A scrap drawer under a laser cutter slides on two of these, one at each side, and must not tip when it is pulled far out. The tray is 360 wide, 84 high and 860 long, with rims turned in 12 along its top. It enters through a front panel whose opening is 368 wide and ends 91 above the floor sheet. The panel's inner face stands 23 in front of the floor sheet's edge, and the opening runs on below between them. People push the drawer back without looking, with gritty steel scrap in it. Both sides should use the same piece, 600 a year.

A channel does both jobs: its lower flange carries the tray, and its upper flange holds the rims down when the drawer hangs out at the front. I fold it from 2 mm DC01, 89 high outside. That leaves 85 inside for the 84 tray, and the web stands 1 clear of the tray's side. The flanges are 22 wide, enough to reach over the 12 mm rims.

For blind entry, the mouth has three tabs, on both flanges and the web. Each is 12 long and bent out 15°, so it catches a tray that is 3 off line. They stop short of the bends, so they fold freely.

The channel is the same above and below its middle, so turning it over makes the other side's runner. It is laser cut, folded, welded to the floor and powder coated.

The part in build123d (millimetres):

```python
"""Runner."""

import math
from functools import cache
from build123d import *

SHEET = 2.0
DRAWER = (360, 84)
DRAWER_LENGTH = 860
RUNNER_FLANGE = 22
RUNNER_PLAY = 1
RUNNER_HEIGHT = DRAWER[1] + RUNNER_PLAY + 2 * SHEET
FLARE, FLARE_ANGLE, FLARE_ROOT = 12, 15, 3  # three tabs at a runner's mouth catch the tray from 3 aside
Z = Vector(0, 0, 1)


def level(z):
    return Plane.XY.offset(z)


def across(x):
    """Sketches in y and z; they extrude toward +x."""
    return Plane.YZ.offset(x)


def facing(y):
    """Sketches in x and z; they extrude toward -y."""
    return Plane.XZ.offset(-y)


def polar(r, angles):
    return [(r * math.cos(math.radians(a)), r * math.sin(math.radians(a))) for a in angles]


def outline(plane, points):
    """A closed outline; a third number rounds that corner."""
    area = sum(a[0] * b[1] - a[1] * b[0] for a, b in zip(points, [*points[1:], points[0]]))
    with BuildSketch() as sketch:
        Polygon(*[p[:2] for p in (points if area > 0 else points[::-1])], align=None)
        for u, v, r in (p for p in points if len(p) == 3 and p[2]):
            fillet(sketch.vertices().sort_by_distance((u, v, 0))[0], r)
    return plane * sketch.sketch


def faces_of(path, t, r=None):
    """Both faces of a sheet folded along path, with the metal on its right: corners with their radii."""
    r, ways = r or t, [(Vector(*b) - Vector(*a)).normalized() for a, b in zip(path, path[1:])]
    left, right = [], []
    for p, a, b in zip(path, [ways[0], *ways], [*ways, ways[-1]]):
        shift, turn = (a + b).cross(Z) * (t / (1 + a.dot(b))), a.cross(b).Z
        radii = (0, 0) if abs(turn) < 1e-9 else (r, r + t) if turn > 0 else (r + t, r)
        left.append((*p, radii[0]))
        right.append((p[0] + shift.X, p[1] + shift.Y, radii[1]))
    return left, right


def folded(plane, path, t, r=None):
    """The section of that folded sheet."""
    left, right = faces_of(path, t, r)
    return outline(plane, left + right[::-1])


@cache
def make_runner():
    """Origin halfway up its web, behind the flared mouth; it is turned over for the right side."""
    half, corner, (run, out) = RUNNER_HEIGHT / 2, 2 * SHEET + 1, polar(FLARE, [FLARE_ANGLE])[0]
    with BuildPart() as part:
        extrude(folded(across(corner), [(-FLARE_ROOT - run, half + out), (-FLARE_ROOT, half), (0, half)], SHEET), amount=RUNNER_FLANGE - corner)
        mirror(about=Plane.XY)
        extrude(folded(level(0), [(-out, -FLARE_ROOT - run), (0, -FLARE_ROOT), (0, 0)], SHEET), amount=half - corner, both=True)
        extrude(folded(facing(0), [(RUNNER_FLANGE, -half), (0, -half), (0, half), (RUNNER_FLANGE, half)], SHEET), amount=-DRAWER_LENGTH)
    return part.part


result = make_runner()
```
